An air cylinder in a robot's wrist works a lever through a cross pin, and this part connects its piston rod to that pin. The 12 mm rod ends in a flat face with an M8 thread 14 mm deep; the pin, 8 mm in diameter and held fast in the part, lies 66 mm from that face, square to the rod. On the way the part slides through a 20 mm bore. Two links on the pin stand 14.4 mm apart and the part fits between them; past the pin a lever swings by, so there nothing may reach more than 10.5 mm from the pin's centre. The rod pushes with 482 N and pulls with 415 N; guides take the side load. 250 a year.

This is a long round bar with a flat end, so it is turned from 303 stainless, and the flats and pin hole are then milled.

The bar is 18 mm across, 1 mm clear of the bore all round. Flats along its full length bring it to 14 mm, which leaves 0.2 mm to each link. The pin hole is 7.98 mm for a press fit.

The end stands 8 mm past the pin's centre. A square corner there would reach √(9² + 8²) = 12 mm and meet the lever; a 4 mm bevel brings it to 9.8 mm.

The M8 stud is 12 mm long and goes in with thread lock. Its first 2.5 mm are necked to 6.2 mm, below the thread's root, so the shoulder seats flat on the rod. The neck is the weakest section: 415 N / 30 mm² = 14 MPa.

The part in FreeCAD (millimetres):

```python
"""Rod eye. z = 0 is the shoulder that seats on the piston rod; the stud goes in with thread lock."""

import FreeCAD as App
import Part
from FreeCAD import Vector

FLAP_T = 14
PIN_D = 8
PIN_PRESS = 0.02
EYE_D, EYE_L, EYE_PIN, EYE_BEVEL, EYE_STUD, EYE_NECK, EYE_RELIEF = 18, 74, 66, 4, 12, 6.2, 2.5

# Half section in the YZ plane: (radius, z)
profile = [
    (0, -EYE_L),
    (EYE_D / 2 - EYE_BEVEL, -EYE_L),
    (EYE_D / 2, -EYE_L + EYE_BEVEL),
    (EYE_D / 2, 0),
    (EYE_NECK / 2, 0),
    (EYE_NECK / 2, EYE_RELIEF),
    (8 / 2, EYE_RELIEF),
    (8 / 2, EYE_STUD - 0.8),
    (8 / 2 - 0.8, EYE_STUD),
    (0, EYE_STUD),
]
points = [Vector(0, r, z) for r, z in profile]
section = Part.Face(Part.makePolygon(points + points[:1]))
eye = section.revolve(Vector(0, 0, 0), Vector(0, 0, 1), 360)

# Flats on both sides of the eye
eye = eye.common(Part.makeBox(2 * EYE_D, FLAP_T, EYE_L + EYE_STUD, Vector(-EYE_D, -FLAP_T / 2, -EYE_L)))

# Pin bore
eye = eye.cut(Part.makeCylinder((PIN_D - PIN_PRESS) / 2, FLAP_T, Vector(0, -FLAP_T / 2, -EYE_PIN), Vector(0, 1, 0)))

result = eye
Part.show(result)
```
